- Carries a rubber-like pad that stops a robot's forearm from rising too far. It is fixed to a bell crank that always stays level. "Front" below means the side toward the forearm.
- Datum: a machined flat on the aluminium crank, facing the forearm's side. The flat is 54 mm wide and reaches 78 mm to the front and 32 mm to the rear of the plane of the pad's back. The crank's edge cuts off one rear corner at a slant, down to about 17 mm.
- The pad is 45 wide, 36 high and 15 thick. It is glued on facing front, with its centre 149 mm out from the flat.
- A lifting lug on the forearm passes 174 mm out from the flat.
- The forearm pushes the pad rearward with 12.4 kN, when the elbow motor drives into it at rated torque.
- The joint with the crank must not shift under a blow.
- Works indoors, in dust and splashes. 300 a year.

This is a bracket bent by one force, and its profile is the same across its width. So I mill it from a block of 6061-T6 lying on its side, 50 mm wide to back the whole pad.

The arm behind the pad is 30 thick and ends 167 mm out, 7 short of the lifting lug. A gusset widens it toward the foot, with R40 where it starts, 108 mm out. There the load has a lever of 41 mm: 12,400 x 41 / (50 x 31² / 6) = about 63 MPa.

The push tips the horn about its rear edge, so the foot reaches 76 mm forward and its two M12 screws sit at 62. One rear corner has no flat under it, so I count on 89 mm from screws to edge: they share 12.4 x 149 / 89 = 21 kN. The foot is 28 thick.

A 16 mm dowel in a reamed blind hole takes the shear: 12,400 / 201 = 62 MPa. The screws then only clamp.

The model, in build123d:

```python
"""Stop horn. It stands on the crank's flat, at z = 0, and reaches out along -z, over the forearm's back. The front is -x, and the pad's back lies at x = 0"""

import math
from typing import NamedTuple
from build123d import *

SLOT_PLAY = 1                       # at each end of a dowel's slot
CLEARANCE = {3: 3.4, 4: 4.5, 5: 5.5, 6: 6.6, 8: 9, 10: 11, 12: 13.5, 16: 17.5}      # ISO 273
COUNTERBORE = {5: 10, 6: 11, 8: 14, 10: 18, 12: 20, 16: 26}
UP, DOWN, EAST, WEST, NORTH, SOUTH = (Vector(v) for v in ((0, 0, 1), (0, 0, -1), (1, 0, 0), (-1, 0, 0), (0, 1, 0), (0, -1, 0)))
STOP_LENGTH = 36
LINK_NEAR = 176
LINK_GAP = 6
CRANK_FAR = LINK_NEAR + LINK_GAP
PAD_LEVEL = 33
HORN_WIDTH, HORN_BACK, HORN_HEEL, HORN_FOOT = 50, 30, 76, 28
HORN_ROOT, HORN_KNEE = 42, 108      # ends of its gusset
HORN_SCREWS_AT, HORN_SCREWS_APART, HORN_DOWEL = 62, 26, 16  # the dowel takes the shear


def corners(width, height, about=(0, 0)):
    x, y = tuple(about)[:2]
    return [(x + i * width / 2, y + j * height / 2) for i in (-1, 1) for j in (-1, 1)]


def at_z(spots, z):
    return [Vector(*tuple(spot)[:2], z) for spot in spots]


class Cut(NamedTuple):
    """A machined feature at each of its spots. `out` points from the spot out of the metal."""
    kind: str
    spots: list
    out: Vector
    d: float
    depth: float = 0
    through: bool = False
    inner: float = 0        # a face's or a seat's hole
    over: float = 0         # how far the cut reaches out beyond its spot
    sink: tuple = ()        # counterbore: diameter, depth
    pitch: float = 0
    lead: float = 0
    spare: float = 2        # drilled beyond a plain blind hole's depth
    turn: float = 0         # of a pad or a slot, about `out`

    def seats(self, lift=0):
        """Where a screw's head, a plug or a dowel lies on each hole."""
        lift -= self.sink[1] if self.sink else 0
        return [Location(Plane(spot + self.out * lift, z_dir=self.out)) for spot in self.spots]

    @property
    def drill_depth(self):
        return self.depth if self.through else self.depth + (3 * self.pitch or self.spare)

    @property
    def drill(self):
        return round(self.d - {"tap": self.pitch, "ream": 0.2 if self.d < 13 else 0.5, "slot": 0.2}.get(self.kind, 0), 1)


def drilled(spots, out, d, depth, sink=(), over=0):
    return Cut("drill", spots, out, d, depth, True, over=over, sink=sink)


def cleared(spots, out, thread, depth, sunk=0, over=0):
    """Clearance holes for cap screws, counterbored `sunk` deep."""
    return drilled(spots, out, CLEARANCE[thread], depth, (COUNTERBORE[thread], sunk) if sunk else (), over)


def reamed(spots, out, d, depth, through=False):
    return Cut("ream", spots, out, d, depth, through)


def spun(points):
    with BuildSketch(Plane.XZ) as half:
        Polygon(*dict.fromkeys(points), align=None)
    return Solid.revolve(half.sketch.face(), 360, Axis.Z)


def cutter(cut):
    """The room that one feature takes, about z, with its mouth at z = 0."""
    r, top = cut.d / 2, cut.over + 0.5
    if cut.kind == "face":
        return spun([(0, 0), (r, 0), (r, top), (0, top)])
    if cut.kind == "pad":
        return Solid.extrude(Rot(0, 0, cut.turn) * oblong(cut.d, cut.depth, (0, 0), 10), UP * top)
    end = -cut.depth - 0.5 * cut.through
    if cut.kind == "slot":
        with BuildSketch(level(end)) as slot:
            SlotCenterToCenter(2 * SLOT_PLAY, cut.d, rotation=cut.turn)
        return Solid.extrude(slot.sketch.face(), UP * (top - end))
    if cut.sink:
        mouth = [(0, top), (cut.sink[0] / 2, top), (cut.sink[0] / 2, -cut.sink[1]), (r, -cut.sink[1])]
    elif cut.lead:
        mouth = [(0, top), (r + cut.lead, top), (r + cut.lead, 0), (r, -cut.lead)]
    else:
        mouth = [(0, top), (r, top)]
    if cut.through or cut.kind == "bore":
        return spun([*mouth, (r, end), (0, end)])
    core = cut.drill / 2
    return spun([*mouth, (r, end), (core, end), (core, -cut.drill_depth), (0, -cut.drill_depth - core / math.tan(math.radians(59)))])


def machine(cuts):
    """Takes the features out of the part that is being built: faces, then seats, then holes."""
    for kinds in (("face", "pad"), ("bore",), ("drill", "tap", "ream", "slot")):
        rooms = [(cutter(cut), cut) for cut in cuts.values() if cut.kind in kinds]
        if rooms:
            add([room.moved(Location(Plane(spot, z_dir=cut.out))) for room, cut in rooms for spot in cut.spots], mode=Mode.SUBTRACT)


def level(z):
    return Plane.XY.offset(z)


def across(y):
    """The plane at y, with x and z as its axes; it faces -y."""
    return Plane.XZ.offset(-y)


def rounded(*points):
    """A polygon of (x, y) or (x, y, corner radius)."""
    with BuildSketch() as outline:
        Polygon(*[p[:2] for p in points], align=None)
        for x, y, radius in (p for p in points if len(p) > 2):
            fillet(outline.vertices().sort_by_distance((x, y, 0))[0], radius)
    face = outline.sketch.face()
    return face if face.normal_at().Z > 0 else -face


def prism(outline, plane, length, mode=Mode.ADD, edge=0):
    """An outline extruded from a plane; `edge` rounds the rims of both ends."""
    solid = Solid.extrude(plane * outline.faces()[0], plane.z_dir * length)
    if edge:
        ends = solid.edges().group_by(Axis(plane.origin, plane.z_dir))
        solid = solid.fillet(edge, ends[0] + ends[-1])
    add(solid, mode=mode)


def oblong(width, height, about, radius):
    return rounded(*[(*corners(width, height, about)[k], radius) for k in (0, 2, 3, 1)])


HORN_HOLES = [(-HORN_SCREWS_AT, way * HORN_SCREWS_APART / 2) for way in (-1, 1)]
HORN_LENGTH = CRANK_FAR - PAD_LEVEL + STOP_LENGTH / 2
HORN_CUTS = {"screws": cleared(at_z(HORN_HOLES, 0), UP, 12, HORN_FOOT), "dowel": reamed([Vector(0, 0)], UP, HORN_DOWEL, 22)._replace(spare=0)}


def horn_outline():
    return rounded((HORN_BACK, 0), (-HORN_HEEL, 0), (-HORN_HEEL, -HORN_FOOT, 3), (-HORN_ROOT, -HORN_FOOT, 12), (0, -HORN_KNEE, 40), (0, -HORN_LENGTH),
                   (HORN_BACK, -HORN_LENGTH, 12))


with BuildPart() as horn:
    prism(horn_outline(), across(HORN_WIDTH / 2), HORN_WIDTH)
    machine(HORN_CUTS)

result = horn.part
```
